- Job: foot of a slewing palletizing robot; it passes all loads into a concrete floor.
- Datum: slew axis, with x toward the stop post.
- On top: a 300 mm square pedestal, and eight gussets reaching 290 mm from the axis, 130 mm either side of each centre line. A 20 mm thick stop post runs along +x out to 345 mm.
- A slewing ring above is held by 20 M16 screws on a 228.5 mm radius, the first at 9°. Screws (24 mm heads) and key come up from below.
- Three switch stands, two M6 each: (-332, -91), (-314, -89), (334, ±82), (318, ±75).
- Cables hang inside the pedestal.
- Loads: 2.2 kN m of overturning at rest, 8 in a full-speed run into an end stop with the arm stretched out at the top of its lift; 1.6 kN m about the axis, 6 at an end stop.
- Anchors up to M16; floor space 1 m square.
- 120 a year.

The plate has to spread an overturning moment and still let a key through to screws above it. It is laser-cut from 20 mm S235, which welds well to the pedestal.

A 700 mm square puts anchors 310 mm either side of the axis. At rest, 2.2 kN m over 620 mm is 3.5 kN, or 1.8 kN for each of two anchors, before the machine's weight helps. A run into an end stop brings 8 kN m: 12.9 kN, or 6.5 kN for each of the two, which an M16 anchor in sound concrete holds. There are eight 18 mm holes, two near each corner. The corners beyond them carry nothing, so they are cut off by 120 mm and rounded.

28 mm holes under the ring's screws pass their 24 mm heads. Three bays, 140 mm wide and 175 deep, replace six of these holes. The +x side has no bay, because the stop post is welded there. The bays end 25 mm outside the pedestal, so its weld runs on whole plate. A 250 mm hole opens the middle. The six M6 holes for the stands are tapped through.

CAD program (CadQuery, mm):

```python
"""Floor plate."""

import math
import cadquery as cq


def circle_of(count, radius, first=0):
    """Points evenly spaced on a circle."""
    return [polar(radius, first + 360 * k / count) for k in range(count)]


def polar(radius, angle):
    return (radius * math.cos(math.radians(angle)), radius * math.sin(math.radians(angle)))


def corners(width, height, x=0, y=0):
    """The four corners of a rectangle about x, y."""
    return [(x + i * width / 2, y + j * height / 2) for i, j in ((-1, -1), (1, -1), (1, 1), (-1, 1))]


FLOOR, FLOOR_T, FLOOR_R, FLOOR_CORNER, FLOOR_HOLE, FLOOR_BAY, FLOOR_BAY_W = 700, 20, 40, 120, 250, 175, 140
ANCHOR_D, ANCHORS = 18, corners(620, 420) + corners(420, 620)  # M16 anchors
KEY_HOLE = 28  # the slewing ring is bolted from below, through these holes and the bays
STOP_R = 330
DOG = (100, 60)
SLEW_TRIP = 151
CAM_EDGE = math.degrees(math.asin(DOG[1] / 2 / STOP_R))
SLEW_SWITCHES = [(180 + CAM_EDGE, 1), *[(s * (SLEW_TRIP + CAM_EDGE - 180), s) for s in (1, -1)]]  # home and limits: bearing, and the side of the stand's foot
STAND_SCREWS = [(60, -9), (60, 9)]
OUTER_BOLT_R = 228.5
RING_BOLTS = circle_of(20, OUTER_BOLT_R, 9)

plate = (
    cq.Workplane("XY")
    .box(FLOOR, FLOOR, FLOOR_T, centered=(True, True, False))
    .edges("|Z")
    .chamfer(FLOOR_CORNER)
    .edges("|Z")
    .fillet(FLOOR_R)
)

bay = (
    cq.Workplane("XY")
    .box(2 * FLOOR_BAY, FLOOR_BAY_W, FLOOR_T, centered=(True, True, False))
    .edges("|Z")
    .fillet(FLOOR_R)
    .translate((FLOOR / 2, 0, 0))
)
for angle in (90, 180, 270):
    plate = plate.cut(bay.rotate((0, 0, 0), (0, 0, 1), angle))

plate = (
    plate.faces(">Z")
    .workplane(origin=(0, 0, FLOOR_T))
    .tag("top")
    .hole(FLOOR_HOLE)
    .workplaneFromTagged("top")
    .pushPoints(ANCHORS)
    .hole(ANCHOR_D)
    .workplaneFromTagged("top")
    .pushPoints(RING_BOLTS)
    .hole(KEY_HOLE)
)

for bearing, side in SLEW_SWITCHES:
    screws = (
        cq.Workplane("XY", origin=(STOP_R, 0, 0))
        .transformed(rotate=(0, 0, 90 * side))
        .pushPoints(STAND_SCREWS)
        .circle(6 / 2)
        .extrude(FLOOR_T)
        .rotate((0, 0, 0), (0, 0, 1), bearing)
    )
    plate = plate.cut(screws)

result = plate
```
